A mower's side cutting head rests on a ground shoe when it crosses a rise, and this upright part carries the shoe. It slides in a square sleeve, 29 mm inside and 56 mm long, and is held by an M8 bolt across the sleeve's middle, 109 mm above the cutting line. The shoe adds 16 mm below the part's foot. The user sets the sole from about 50 to 100 mm below the cutting line, in steps of at most 25 mm, and the part must not drop out when the bolt is drawn. The shoe may catch with 300 N from any side, in mud and wet grass. We need 300 a year.

Round tube of 28 mm diameter and 2 mm wall slides in the sleeve with 1 mm to spare, so dirt does not jam it. It is sawn to 308 mm and drilled in a jig.

Four 8.5 mm cross holes, 139 to 199 mm above the foot and 20 mm apart, put the sole 46, 66, 86 or 106 mm below the cutting line. Near the top, a 6 mm hole takes a cross pin longer than the sleeve is wide. The pin catches on the sleeve when the bolt is out.

The worst case is the lowest setting, where an empty hole lies just below the sleeve, 175 mm above the sole. With that hole on the stressed side, the section modulus is about 580 mm³. The stress is 300 × 175 / 580 = 90 MPa, so S235 is enough.

The model, in CadQuery:

```python
"""Skid post. Its origin is the middle of its foot, and z points up.

SKID_TOP, SKID_BOLT_Z and SKID_Z (the sole) are heights above level ground, which lies 78 mm below the cutting line,
with the bolt in the second hole from the foot.
"""

import cadquery as cq

SKID_D = 28
SKID_TOP = 336
SKID_BOLT_Z = 187
SKID_Z = 12
POST_PIN, POST_PIN_DROP = (6, 45), 17  # keeps the post from falling through its sleeve

SKID_H = 16

foot = SKID_Z + SKID_H
post = (
    cq.Workplane("XY")
    .circle(SKID_D / 2)
    .circle(SKID_D / 2 - 2)
    .extrude(SKID_TOP - foot)
    .copyWorkplane(cq.Workplane("XZ", origin=(0, -SKID_D / 2, 0)))
    .pushPoints([(0, SKID_BOLT_Z - foot + dz) for dz in (-20, 0, 20, 40)])
    .hole(8.5)
    .pushPoints([(0, SKID_TOP - foot - POST_PIN_DROP)])
    .hole(POST_PIN[0])
)

result = post
```
